We need the visible neck of a table robot. It stands still while the head turns just above it, and it hides the bearing hub. It should read as a ringed neck with a waist.

Datum is the top of the 66 mm collar on which it stands, z = 0, on the neck's axis.
- A 12 mm spindle comes up through it. The spindle's 23 mm flange clamps it down on the collar with 580 N.
- A 3 mm key pin passes up beside the spindle at radius 9.5.
- The turning hub is 29 mm across and reaches down to z = 23.5.
- The head's underside is at z = 57.5. Below it hang a turning ring, 47.5 mm across, down to z = 55.5, and screw heads out to radius 23.4, down to z = 53.8.

A hand on the head's edge adds 2.9 N m at the clamp. One a year.

Everything here but the key pin's hole is round about one axis, so it is turned from 6061 aluminium, drilled for the pin and chromed.

A 3 mm floor lies between the spindle's flange and the collar and takes the clamp force. It has a 12.2 mm hole for the spindle and one of 3.2 mm for the key pin. The wall above carries nothing but itself, so it can be thin.

The height is 56.5 mm, which leaves a 1 mm running gap under the head. The bore is 41 mm round the 29 mm hub. Near the top it opens to 49 mm, so the turning ring and its screw heads disappear inside with 0.75 mm of room round the ring.

Outside, the rings are 52 mm, one with a 55 mm bead, and the waist is 44 mm. Two recesses inside, 45 and 48 mm across, follow the foot and the lower ring. They take out metal that would only add weight and leave a wall of at least 1.5 mm.

The part in FreeCAD (millimetres):

```python
"""Neck sleeve."""

import math

import FreeCAD as App
import Part
from FreeCAD import Vector

PAD_H = 3
DOME_H = 168
SOFT_T = 1.5
COLLAR_H = 4
RING_D, BEAD_D, WAIST_D, SLEEVE_FOOT_D = 52, 55, 44, 48
SLEEVE_BORE, SLEEVE_MOUTH, SLEEVE_FLOOR, NECK_GAP = 41, 49, 3, 1
SLEEVE_RECESSES = [(45, 4, 10.5), (48, 10.5, 22.5)]  # diameter, from, to: the wall follows the foot and the lower ring
SPINDLE_HOLE = 12.2
SPINDLE_KEY_R = 9.5
SLEEVE_KEY_HOLE = 3.2
HEAD_Z = 315
LOWER_DEPTH = 81
CROWN_Z = PAD_H + DOME_H
SLEEVE_Z = CROWN_Z + SOFT_T + COLLAR_H
SLEEVE_H = HEAD_Z - LOWER_DEPTH - NECK_GAP - SLEEVE_Z
SPINDLE_KEY = (-SPINDLE_KEY_R, 0)


def section(corners):
    """Half section through corners (r, z); a third size rounds that corner."""
    points = [Vector(c[0], 0, c[1]) for c in corners]
    runs = []  # the points of each corner: one if sharp, start, middle and end of the arc if round
    for i, (corner, p) in enumerate(zip(corners, points)):
        if len(corner) < 3:
            runs.append([p])
            continue
        radius = corner[2]
        back = (points[i - 1] - p).normalize()
        ahead = (points[(i + 1) % len(points)] - p).normalize()
        half = back.getAngle(ahead) / 2
        setback = radius / math.tan(half)
        inward = (back + ahead).normalize()
        runs.append([p + back * setback,
                     p + inward * (radius / math.sin(half) - radius),
                     p + ahead * setback])
    edges = []
    for a, b in zip(runs[-1:] + runs[:-1], runs):
        edges.append(Part.LineSegment(a[-1], b[0]).toShape())
        if len(b) == 3:
            edges.append(Part.Arc(*b).toShape())
    return Part.Face(Part.Wire(edges))


SLEEVE_OUTSIDE = [(SLEEVE_FOOT_D / 2, 0), (SLEEVE_FOOT_D / 2, 7, 2), (RING_D / 2, 10, 4), (RING_D / 2, 23, 5), (WAIST_D / 2, 28, 2),
                  (WAIST_D / 2, 36, 2), (BEAD_D / 2, 41.5, 3), (BEAD_D / 2, 45, 3), (RING_D / 2, 47, 2), (RING_D / 2, SLEEVE_H - 0.5), (RING_D / 2 - 0.5, SLEEVE_H)]
SLEEVE_INSIDE = [(SLEEVE_MOUTH / 2, SLEEVE_H), (SLEEVE_MOUTH / 2, 42), (SLEEVE_BORE / 2, 37),
                 (SLEEVE_BORE / 2, SLEEVE_FLOOR, 1), (SPINDLE_HOLE / 2, SLEEVE_FLOOR)]  # the mouth hides the hub's screw heads

profile = section([(SPINDLE_HOLE / 2, 0), *SLEEVE_OUTSIDE, *SLEEVE_INSIDE])
sleeve = profile.revolve(Vector(0, 0, 0), Vector(0, 0, 1), 360)
for d, start, end in SLEEVE_RECESSES:
    sleeve = sleeve.cut(Part.makeCylinder(d / 2, end - start, Vector(0, 0, start)))
sleeve = sleeve.cut(Part.makeCylinder(SLEEVE_KEY_HOLE / 2, SLEEVE_FLOOR, Vector(*SPINDLE_KEY, 0)))

result = sleeve
Part.show(result)
```
